- Holds a power board upside down beneath the deck of a small radio-controlled boat.
- Board: 84 x 70 x 1.6 mm, with four 3.2 mm holes at 76 x 62 mm. Solder pins stand 1 mm out of the side that faces the deck.
- The tallest part on the board's other side stands 36.6 mm off it. The dry space is 51.8 mm deep from deck to floor.
- Above: the flat, painted underside of a 6 mm plywood deck. It keeps rain out, so no new holes through it.
- Load: board and parts, about 40 g, shaken on the road at 3 g, so about 1.2 N.
- The board must come off for repair.
- Ten a year.

No holes through the deck means glue. A flat frame 84 x 70 mm, 8 mm wide and 2 mm thick, gives about 2,200 mm² of bond, far more than 1.2 N needs. Its middle is open, which saves material.

Four bosses, 7 mm across, rise 10 mm at the board's hole pattern. Board and tallest part then reach 10 + 1.6 + 36.6 = 48.2 mm down, which leaves 3.6 mm over the floor. The 1 mm pins stay 7 mm clear of the frame.

Each boss has a 2.3 mm pilot hole, 9 mm deep, for a 2.9 x 9.5 mm tapping screw. The screw enters 7.9 mm, and 1 mm of plastic closes the hole toward the deck.

Ten a year pay for no mould, so it is printed in ABS. It lies flat on the bed with its bosses up, and needs no support.

The model, in CadQuery:

```python
"""Board carrier, drawn upside down: the face glued to the deck lies on z = 0, and the bosses, which hang down in the boat, point up."""

import cadquery as cq

BOARD_L = 84
BOARD_W = 70
BOARD_R = 3
BOARD_PITCH = (76, 62)
CARRIER_T = 2
CARRIER_RIM = 8
CARRIER_H = 10
BOSS_D = 7
BOSS_PILOT = 2.3

window = (
    cq.Workplane("XY")
    .rect(BOARD_L - 2 * CARRIER_RIM, BOARD_W - 2 * CARRIER_RIM)
    .extrude(CARRIER_T)
    .edges("|Z")
    .fillet(BOARD_R)
)
bosses = (
    cq.Workplane("XY")
    .rarray(*BOARD_PITCH, 2, 2)
    .circle(BOSS_D / 2)
    .extrude(CARRIER_H)
)
carrier = (
    cq.Workplane("XY")
    .rect(BOARD_L, BOARD_W)
    .extrude(CARRIER_T)
    .edges("|Z")
    .fillet(BOARD_R)
    .cut(window)
    .union(bosses)
    .faces(">Z")
    .workplane(origin=(0, 0, CARRIER_H))
    .rarray(*BOARD_PITCH, 2, 2)
    .hole(BOSS_PILOT, CARRIER_H - 1)
)

result = carrier
```
